- Closes the rod end of the largest ram on a subsea arm, and seals and guides its 32 mm chromed rod.
- Depths from the barrel's mouth: thread M69 x 1.5 to 10 mm, a 69.2 mm relief to 11.8 mm, a taper down to 66 mm at 14.4 mm, then a smooth 66 mm bore to 27 mm. A 10 mm oil port enters that bore from the side, centred 23.5 mm deep, and must stay open however far the gland is turned.
- The barrel is of grade 5 titanium, and 77 mm across at its mouth.
- The piston stops against the gland 27 mm deep, with up to 68.7 kN.
- With the ram shut, the rod's eye comes to 10 mm above the mouth.
- Oil at 207 bar inside, seawater and grit outside.
- It must unscrew for a change of seals.
- Needed: 60 a year.

The port sets the inner end. From 20 mm inward I slim the gland to 56 mm, which leaves a 5 mm gap all round in the 66 mm bore. Oil finds its way at any angle, so the thread needs no timed start. An O-ring sits just outside the port.

Inside are two wide guide rings, then the rod seal, and the wiper outermost. The metal bore is 32.2 mm, so only the rings touch the rod.

A full push loads 7.5 mm of thread: 68.7 kN / (π x 69 x 7.5 x about 0.75) = 56 MPa of shear. Grade 2 titanium, with 275 MPa yield, carries that and withstands seawater, so a stronger alloy would be wasted. But the barrel is titanium too, and bare titanium threads gall on each other: dry, the gland may seize and not unscrew for its seals. So I call for molybdenum disulphide anti-seize paste on the thread and under the flange, at the first fitting and at every change of seals.

A 77 mm flange seats on the mouth, and a hexagon of 50 mm across flats takes the spanner. Together they stand 8.5 mm high, 1.5 short of the rod's eye. The gland is turned from bar and the hexagon milled.

CAD program (CadQuery, mm):

```python
"""Shoulder gland, of grade 2 titanium. Its thread and flange are fitted with molybdenum disulphide paste, lest they gall on the titanium barrel."""

import math
import cadquery as cq

STUD_RELIEF = (3, 2.2)
GLAND_IN, GLAND_HEAD, GLAND_HEX, GLAND_ENGAGED = 27, 2.5, 6, 10
GLAND_RING_GROOVE, ROD_SEAL_GROOVE, WIPER_GROOVE = (-17.7, -15, -3.2), (-2.5, 1.7, 5), (4, 7.2, 4)
GUIDE_GROOVES = [(-25.5, -15.5, 3), (-14, -4, 3)]

# The cylinder's bore, its barrel's head, the rod, and the gland's flats.
BORE, HEAD, ROD, FLATS = 65, 77, 32, 50
LAND = BORE + 1  # Seals pass the port in it untouched, and enter the bore by a cone.
THREAD = BORE + 4


def groove(start, end, root, mouth):
    return cq.Workplane("XY", origin=(0, 0, start)).circle(max(root, mouth) / 2).circle(min(root, mouth) / 2).extrude(end - start)


def rooted(band, d):
    """A cylinder's groove for a ring that runs on this diameter."""
    return (*band[:2], d + band[2])


top, bore, nose, land, under = GLAND_HEAD + GLAND_HEX, ROD + 0.2, BORE - 9, LAND - 0.1, THREAD - STUD_RELIEF[1]

# Corners as (diameter, z)
profile = [(bore, -GLAND_IN), (nose, -GLAND_IN), (nose, -20), (land - 1, -20), (land, -19.2), (land, -GLAND_ENGAGED - 1.5), (THREAD, -GLAND_ENGAGED),
           (THREAD, -2.5), (under, -2.5), (under, 0), (HEAD, 0), (HEAD, GLAND_HEAD - 0.5), (HEAD - 1, GLAND_HEAD), (bore, GLAND_HEAD)]
body = cq.Workplane("XZ").polyline([(d / 2, z) for d, z in profile]).close().revolve(360, (0, 0, 0), (0, 1, 0))

hexagon = (
    cq.Workplane("XY", origin=(0, 0, GLAND_HEAD))
    .polygon(6, FLATS / math.cos(math.pi / 6))
    .circle(bore / 2)
    .extrude(top - GLAND_HEAD)
)
body = body.union(hexagon)

body = body.cut(groove(*rooted(GLAND_RING_GROOVE, LAND), LAND))
for band in (*GUIDE_GROOVES, ROD_SEAL_GROOVE, WIPER_GROOVE):
    body = body.cut(groove(*rooted(band, ROD), ROD))

result = body
```
